Two swinging wheel arms hang under each side rail of a 75 kg indoor robot, and this part, fixed in pairs to the rail's two upright faces, holds their pivot pins. The rail is a 25.4 mm square aluminium tube with 3 mm walls and a flat sheet lying on its top; from the middle of its length and its underside, the 12 mm pins cross 75 mm either way and 44 mm down, each shared by both parts of a pair, and the arms fill the space between them. Each pin hole takes about 550 N at rest and perhaps three times that on a sill, in dry rooms that are wiped daily; 40 are needed a year.

The pins must run true through both parts of a pair, and the load must reach the rail without bolts through its thin walls. I weld a flat plate to each face, laser cut from 5 mm 6061.

- **Bearing:** 1,650 N on 12 x 5 mm is 28 MPa, low even for metal softened by welding.
- **Holes:** welding pulls the plates, so the pivot holes are first drilled small. They are reamed to 12 mm in line with their mates afterwards. A 0.5 mm countersink leads the pin in.
- **Edges:** at least 10 mm of metal stays round each hole.
- **Top:** the plate overlaps the rail by 20.4 mm and stops 5 mm below its upper face. That leaves a ledge for the weld, clear of the sheet above.
- **Middle:** little load passes between the two legs, so the plate is cut away there to 10 mm below the rail. All corners are rounded to 10 mm.

The part in build123d (millimetres):

```python
"""Hanger plate. Welded to each side of a rail; the two are then reamed in line for the pivot rods. y is the height over the floor."""

from build123d import *

WHEEL_D = 152
AXLE_Z = WHEEL_D / 2
TUBE = 25.4
FRAME_LOW = 120
FRAME_TOP = FRAME_LOW + TUBE
HANGER_T, HANGER_R, HANGER_TOP, HANGER_WAIST = 5, 16, 70, 35  # the last two are half widths
PIVOT_Y = 75
ROD_D = 12
LEAD_IN = 0.5  # chamfers of shafts and bores
BOTH = (-1, 1)
HANGER_PIVOTS = [(side * PIVOT_Y, AXLE_Z) for side in BOTH]

half, low, top = PIVOT_Y + HANGER_R, AXLE_Z - HANGER_R, FRAME_TOP - HANGER_T
with BuildPart() as hanger:
    with BuildSketch() as outline:
        with BuildLine():
            right = [(HANGER_TOP, top), (half, AXLE_Z + HANGER_R), (half, low), (half - 2 * HANGER_R, low), (HANGER_WAIST, FRAME_LOW - 10)]
            Polyline(*right, *[(-x, y) for x, y in right[::-1]], close=True)
        make_face()
        fillet(outline.vertices(), 10)
    extrude(amount=HANGER_T / 2, both=True)
    with Locations(*[(x, y, HANGER_T / 2) for x, y in HANGER_PIVOTS]):
        CounterSinkHole(ROD_D / 2, ROD_D / 2 + LEAD_IN, counter_sink_angle=90)

result = hanger.part
```
